- Joins a drone's leg to its landing skid.
- Datum: the skid's axis, where the leg's axis crosses it at a right angle.
- Skid: tube 18 × 1.5 mm, with a 5.5 mm hole through both walls on the leg's axis.
- Leg: 14 mm tube, closed by a 14 mm flanged plug with an M5 thread. The plug's face stands 11 mm from the datum.
- One M5 × 35 button-head screw comes up from below, through the skid into the plug. Its head is 9.5 mm across and 2.8 mm high.
- Foam sleeves of 30 mm outside lie on the skid on both sides. The foam, not metal, should meet flat ground first.
- Load: 280 N along the leg in a bad landing.
- Mud, grass and rinsing water.
- 600 a year.

The joint has to hold a leg square on a thin tube without crushing it. A collar right round the skid does this: the screw's pull runs through the collar's body, not through the tube's 1.5 mm wall.

It is turned from 6061 bar, 29 mm across and 26 mm long, with an 18.1 mm bore that slides over the skid. The outside stays 0.5 mm inside the foam's surface. The cross features are then milled on one axis. On top is a 14.1 mm socket with its floor 11 mm from the datum. It takes the plug's flange and the leg's end, and keeps the leg from shifting sideways. Underneath, a 10.5 mm recess hides the screw's head above the ground.

The plug's face gives about 130 mm² round the 5.5 mm hole: 280 / 130 = 2.2 MPa. Tumbling takes off the edges, and anodising protects against mud.

The part in build123d (millimetres):

```python
"""Skid collar. Along Z; the leg comes in from +X."""

from build123d import *

UP = (Align.CENTER, Align.CENTER, Align.MIN)
CUT = Mode.SUBTRACT
CLEAR = {3: 3.4, 4: 4.5, 5: 5.5, 6: 6.6}  # clearance holes
LEG_D = 14
SKID_D = 18
COLLAR_D = 29
COLLAR_L = 26
COLLAR_SEAT = 11
COLLAR_CBORE = 10.5
FIT = 0.1  # play of a tube in its socket


def rod(at, along, d, length, mode=Mode.ADD):
    with Locations(Plane(at, z_dir=along)):
        Cylinder(d / 2, length, align=UP, mode=mode)


with BuildPart() as part:
    Cylinder(COLLAR_D / 2, COLLAR_L)
    Hole((SKID_D + FIT) / 2)
    rod((COLLAR_SEAT, 0, 0), (1, 0, 0), LEG_D + FIT, COLLAR_D, CUT)
    rod((-COLLAR_SEAT, 0, 0), (-1, 0, 0), COLLAR_CBORE, COLLAR_D, CUT)
    rod((-COLLAR_D, 0, 0), (1, 0, 0), CLEAR[5], 2 * COLLAR_D, CUT)

result = part.part
```
